- A sliding door in the 45° floor of a granule chute. Pushed up the slope by hand it drains the hopper; let go, it must shut by itself and stay shut.
- Datum: middle of the floor's upper edge, where the chute's vertical front begins. Distances run down the slope.
- Drain window: 28 mm wide, from 0 to 39.8 mm.
- Guide slot above the window: 38.8 mm wide, 2.3 mm high, closed at 43.8 mm and open at the top edge.
- Two 2.2 mm tapping screws, put in after the gate, cross the slot as stop pins at 3.7 mm, 17.6 mm to each side.
- A magnet of 8 mm lies flush in the vertical front, 6 mm above the edge.
- A round grip with an M3 thread goes on the outside, 19.8 mm down.
- At least 30 mm of window must open.
- Granules of 2 to 5 mm press with under 2 N. 300 a year.

The magnet decides the material: the gate is 1.5 mm DC01 steel, so no separate keeper is needed. It is laser-cut, bent once and powder-coated. In the 2.3 mm slot it has 0.8 mm of play, and on a 45° slope it slides shut under its own weight once the granules have run out, and from fully open too if the chute has the runners asked for below. Against a full chute it may need a push.

Fully open, the gate misses the need to shut by itself until the chute has a longer floor under it. With the present floor, which ends at the top edge, only 8.8 mm of blade is held, and the weight of gate and grip hangs 17 mm beyond the edge, so the blade tips and binds: it slides only with friction below about 0.19, and powder coat on the nylon chute has about 0.3. Before gate and chute are made, the chute's designer is therefore asked to run the slot's floor on 12 mm up the slope past the top edge, as a runner on each side of the window, 28 mm apart so that the grip passes between them. The weight then hangs only 5 mm beyond the runners, with 20.8 mm of blade behind their ends, and the gate slides shut with friction up to 0.5. The tab bends up, away from the runners, so the gate needs no change for them.

The blade is 32 mm wide, so it laps the window by 2 mm on each side, and by 3 mm at the lower end. At the top a 13 mm tab bends up to lie flat on the chute's front, over the magnet.

Two ears, 3 mm wide and 4 mm long, stand out at the lower corners. The blade passes between the stop pins, but the ears meet them after 34 mm. That leaves 31 mm of window open, and the gate can't be pulled out by mistake. The ears' lower corners are chamfered. A 3 mm hole takes a pressed stud for the grip.

CAD program (build123d, mm):

```python
"""Gate. Pushed up the slope, it opens 28 x 31 until its ears meet two screws. Shut, its tab lies on a magnet in the chute's front.

Zero on the grip's axis, 19.8 down the slope from the floor's upper edge, in the slot's inner face. Y runs up the slope and Z out of the chute.
"""

import math
from build123d import *

RIGHT = (1, 0, 0)
FRONT = (0, -1, 0)
CUT = Mode.SUBTRACT
CHUTE_FRONT = -64
CHUTE_KNEE = 197
DRAIN_AT = (0, -50, 183)
GATE_T = 1.5
GATE_W = 32
GATE_PLAY = 0.4
GATE_TAB = 13
GATE_TIP = -23
GATE_EAR = (3, 4)


def top_plane(z):
    return Plane.XY.offset(z)


def outline(points, r=0):
    with BuildSketch() as shape:
        Polygon(*points, align=None)
        if r:
            fillet(shape.vertices(), r)
    return shape.sketch


def both_sides(points):
    return [*points, *[(-x, y) for x, y in reversed(points)]]


def slab(corners, thickness):
    return Solid.extrude(Face(Wire.make_polygon(corners)), thickness)


def flange(a, b, inward, along, leg, t, trim=(0, 0), ends=None, r=None):
    """An edge flange on the outer mould line a-b of a sheet of thickness t.

    inward lies in the sheet and along in the new leg, both away from the line. leg is its outside length, or its corners.
    trim is the relief at each end of the bend, and ends is how far the leg itself stops short of a and b.
    """
    a, b, inward, along, r = Vector(a), Vector(b), Vector(inward).normalized(), Vector(along).normalized(), r or t
    run = (b - a).normalized()
    into_sheet, into_leg = (along - inward * along.dot(inward)).normalized(), (inward - along * along.dot(inward)).normalized()
    setback = (r + t) / math.tan(math.radians(inward.get_angle(along)) / 2)
    start, end = a + run * trim[0], b - run * trim[1]
    for p, q, depth in ((a, b, setback), (a, start, setback + 0.6 * t), (end, b, setback + 0.6 * t)):
        if (q - p).length > 0.01:
            add(slab([p - inward * t, q - inward * t, q + inward * depth, p + inward * depth], into_sheet * t), mode=CUT)
    centre, middle = start + inward * setback + into_sheet * (r + t), (into_sheet + into_leg).normalized()
    inner, outer = ([centre - n * radius for n in (into_sheet, middle, into_leg)] for radius in (r, r + t))
    bend = Wire([Edge.make_three_point_arc(*inner), Edge.make_line(inner[2], outer[2]), Edge.make_three_point_arc(*outer),
                 Edge.make_line(inner[0], outer[0])])
    if not isinstance(leg, list):
        p, q = (a + run * ends[0], b - run * ends[1]) if ends else (start, end)
        leg = [p, q, q + along * leg, p + along * leg]
    add([Solid.extrude(Face(bend), end - start), slab(leg, into_leg * t).split(Plane(a + along * setback, z_dir=along))])


def drain_plane():
    """On the chute's slanted floor, looking out."""
    return Plane(DRAIN_AT, x_dir=RIGHT, z_dir=(0, -1, -1))


def slope(y, out=0):
    """The point (y, z) on the chute's slanted face, or so far outside that face."""
    return y, CHUTE_KNEE + CHUTE_FRONT - y - out * math.sqrt(2)


half, (wide, long), out = GATE_W / 2, GATE_EAR, GATE_PLAY + GATE_T
knee, ear = drain_plane().to_local_coords(Vector(0, *slope(CHUTE_FRONT - GATE_T, out))).Y, half + wide
with BuildPart() as part:
    with BuildSketch(top_plane(GATE_PLAY)):
        add(outline(both_sides([(ear - 1.5, GATE_TIP), (ear, GATE_TIP + 1.5), (ear, GATE_TIP + long), (half, GATE_TIP + long), (half, knee)])))
        Circle(1.5, mode=CUT)
    extrude(amount=GATE_T)
    flange((-half, knee, out), (half, knee, out), FRONT, (0, 1, -1), GATE_TAB, GATE_T)

result = part.part
```
